This part lines the goal of a foosball table: it must stop a hard-shot 34 mm ball from bouncing back out, and send it down to a return trough. Heights are from the glass, depths from the field face of the goal wall. That wall is 18 mm thick, with an opening 212 mm wide and 84 mm high, whose upper corners have a 22 mm radius. A plywood end panel stands 108.5 mm behind the face, and the space between is open below. The trough's rear wall lies against the panel and ends about 45 mm below the glass. On the field side, corner ramps begin 115 mm from the goal's middle. A foam pad 6 mm thick and 170 mm wide will be glued to the back. Production is 4,000 a year, for indoor use.

A ball that meets an upright back comes straight out again, so the back has to turn it down. Above a knee about 21 mm over the glass it leans forward at 45 degrees. A rolling ball, with its centre at 17 mm, touches this leaning part first and is driven through the open floor.

The piece is one ABS moulding with 3 mm walls. Its mouth is 204 x 80 mm, which leaves 1 mm round the hood in the opening. A frame 7 mm wide and 2 mm thick laps the wall by 3 mm and hides that gap. The back runs on to 32 mm below the glass, so the gap above the trough's rear wall is far too small for a ball.

Two 4.8 mm holes, 91 mm each side of the middle, take screws into the end panel; their heads clear the foam. One core forms the whole inside and draws out through the mouth, helped by 1 degree of draft.

The model, in OpenSCAD:

```openscad
// Goal. The frame lies on the goal wall at z = 0; y is the height above the glass.

$fn = 96;

GLASS_L = 1145;
GLASS_GAP = 1;
LENGTH = 1400;
PANEL_T = 18;  // end panels and goal walls
GOAL_Y = GLASS_L / 2 + GLASS_GAP;
PANEL_Y = LENGTH / 2 - PANEL_T;
SCREW_HOLE = 4.8;
GOAL_W = 204;
GOAL_H = 80;
GOAL_R = 18;
GOAL_WALL = 3;
FRAME_W = 7;
FRAME_T = 2;
GOAL_DEPTH = PANEL_Y - GOAL_Y;
GOAL_BACK_H = 22;
GOAL_SLOPE = 45;
GOAL_APRON = 32;
GOAL_SCREW_X = 91;
GOAL_SCREW_Z = 11;
GOAL_TAPER = 1;
eps = 0.01;

// The goal's outline, grown all round, and carried down to floor.
module goal_mouth(grow, floor) {
    x = GOAL_W / 2 + grow;
    top = GOAL_H + grow;
    r = GOAL_R + grow;
    hull() {
        translate([-x, floor]) square([2 * x, top - r - floor]);
        for (side = [-1, 1])
            translate([side * (x - r), top - r]) circle(r);
    }
}

// A thin slice of the tapered body, with its outline taken at height z.
module hood_slice(grow, floor, z) {
    inset = (FRAME_T - z) * tan(GOAL_TAPER);
    linear_extrude(eps) goal_mouth(grow - inset, floor + inset);
}

// The goal's body from its mouth back along -z. The sloping back knocks the ball down.
// over carries the taper on past the front of the frame.
module goal_hood(grow, floor, over = 0) {
    front = FRAME_T + over;
    rear = -GOAL_DEPTH + GOAL_WALL - grow;
    difference() {
        hull() {
            translate([0, 0, front - eps]) hood_slice(grow, floor, front);
            translate([0, 0, rear]) hood_slice(grow, floor, rear);
        }
        // behind the slope
        translate([0, GOAL_BACK_H, -GOAL_DEPTH])
            rotate([GOAL_SLOPE, 0, 0])
                translate([-1.5 * GOAL_W, -1.5 * GOAL_W, GOAL_WALL - grow - GOAL_W])
                    cube([3 * GOAL_W, 3 * GOAL_W, GOAL_W]);
    }
}

module frame() {
    linear_extrude(FRAME_T) goal_mouth(FRAME_W, 0);
}

// the back runs on down to the channel
module back() {
    translate([-GOAL_W / 2 + GOAL_WALL, -GOAL_APRON, -GOAL_DEPTH])
        cube([GOAL_W - 2 * GOAL_WALL, GOAL_APRON + GOAL_SCREW_Z, GOAL_WALL]);
}

module screw_holes() {
    for (x = [-GOAL_SCREW_X, GOAL_SCREW_X])
        translate([x, GOAL_SCREW_Z, -GOAL_DEPTH - eps])
            cylinder(h = GOAL_WALL + 2 * eps, d = SCREW_HOLE);
}

module goal() {
    difference() {
        union() {
            frame();
            goal_hood(GOAL_WALL, 0);
            back();
        }
        goal_hood(0, -2 * GOAL_APRON, over = 1);
        screw_holes();
    }
}

goal();
```
